- An upright wall across a pump's cabinet. It shuts the space above the shroud over the cooling fins, so that the fan's air must run along the fins.
- Seen from the front; heights from the shafts, sideways from the cabinet's middle:
  - side panels at ±89 mm and deck at 137 mm, each with a soft sponge strip 5 mm thick, to be pressed to 3.5 mm;
  - deck's edges: 1 mm thick, folded down inside the side panels to 122 mm; the panels' strips end under them, at 121 mm;
  - shroud: 141 mm wide, top at 65.5 mm, flat for 82 mm, then falling at 40° to upright sides;
  - housing flange: top at 14 mm;
  - stainless silencer tube, 50.8 mm, centred 60 mm left and 96.4 mm up; it carries the wall;
  - sensor leads in a grommet for a 19 mm hole, 8 mm left and 80 mm up.
- Pump, shroud and silencer move together on rubber mounts; the cabinet does not.
- About 125 Pa across it, an estimate.
- 300 a year.

The air pushes with at most 125 Pa × 0.171 × 0.118 m = 2.5 N, so a flat sheet of 1 mm is enough, laser-cut with no folds. It is tacked to the stainless silencer, and 304 welds to that and is passivated with it.

The wall is 171 mm wide and 118 mm high. Its edges stop 3.5 mm from panels and deck and press the sponge by 1.5 mm. The sponge seals there and gives way when the pump moves on its mounts. Beside the deck's folded edges there is none: a slit of 2.5 × 16 mm stays open at each top corner. At 125 Pa the two leak about 2.5 m³/h, 2% of the fan's 130 m³/h, which will do.

The shroud moves with the wall, so a plain gap of 1.5 mm will do round it. The window follows the shroud's outline at that distance, and the lower edges stand 1.5 mm over the flange.

The silencer's hole is 51 mm. It just touches the wall's left edge and would leave two thin points there, so I cut it open to the side, 25.4 mm high. A 19 mm hole takes the grommet.

The part in CadQuery (millimetres):

```python
"""Air baffle. Tacked round the silencer, it shuts the cabinet over the upper shroud; z = 0 is the floor, 152 under the shafts"""

from math import radians, tan
import cadquery as cq

WIDTH = 180
DECK_Z = 290
SKIN = 1
INSIDE_X = WIDTH / 2 - SKIN
OUTLET_X = -60
AXIS_Z = 152
SPLIT_T = 12
PAD_Z = 66
SPOT_DEPTH = 2
SILENCER_D = 50.8
LUG_T = 5
PAD_TOP = AXIS_Z + PAD_Z
SILENCER_Z = PAD_TOP + LUG_T + SILENCER_D / 2
SHROUD_W, SHROUD_FLAT, SHROUD_Z, SHROUD_SLOPE, SHROUD_R = 141, 82, 65.5, 40, 2  # outside, from the shafts
BAFFLE_GAP = 3.5
BAFFLE_CLEAR = 1.5
BAFFLE_W = 2 * (INSIDE_X - BAFFLE_GAP)
SENSOR_LEAD_BUSH = (-8, 232)
BUSH_HOLE = 19


def shroud_path(out, low):
    """The outside of the upper shroud, grown by so much, from one skirt's edge over the top to the other's."""
    flat, side, top = SHROUD_FLAT / 2 + out * tan(radians(SHROUD_SLOPE / 2)), SHROUD_W / 2 + out, SHROUD_Z + out
    right = [(flat, top), (side, top - (side - flat) * tan(radians(SHROUD_SLOPE))), (side, low)]
    return [(-x, z) for x, z in right[::-1]] + right


def shroud_window(z, gap):
    """The opening that fits a baffle to the upper shroud; the shafts lie at this height."""
    return (
        cq.Workplane("XZ")
        .polyline([(x, z + up) for x, up in shroud_path(gap, 0)])
        .close()
        .extrude(SKIN, both=True)
        .edges("|Y")
        .edges("not <Z")
        .fillet(SHROUD_R + SKIN + gap)
    )


low = AXIS_Z + SPLIT_T + SPOT_DEPTH + BAFFLE_CLEAR
height = DECK_Z - SKIN - BAFFLE_GAP - low

silencer = (
    cq.Workplane("XZ")
    .moveTo(OUTLET_X, SILENCER_Z)
    .circle(SILENCER_D / 2 + 0.1)
    .extrude(SKIN, both=True)
)
silencer_slot = (
    cq.Workplane("XZ")
    .moveTo(OUTLET_X - SILENCER_D / 2, SILENCER_Z)
    .rect(SILENCER_D, SILENCER_D / 2)
    .extrude(SKIN, both=True)
)
bush_hole = (
    cq.Workplane("XZ")
    .moveTo(*SENSOR_LEAD_BUSH)
    .circle(BUSH_HOLE / 2)
    .extrude(SKIN, both=True)
)

baffle = (
    cq.Workplane("XZ")
    .moveTo(0, low + height / 2)
    .rect(BAFFLE_W, height)
    .extrude(SKIN)
    .edges("|Y")
    .fillet(2)
    .cut(silencer)
    .cut(silencer_slot)
    .cut(shroud_window(AXIS_Z, BAFFLE_CLEAR))
    .cut(bush_hole)
)

result = baffle
```
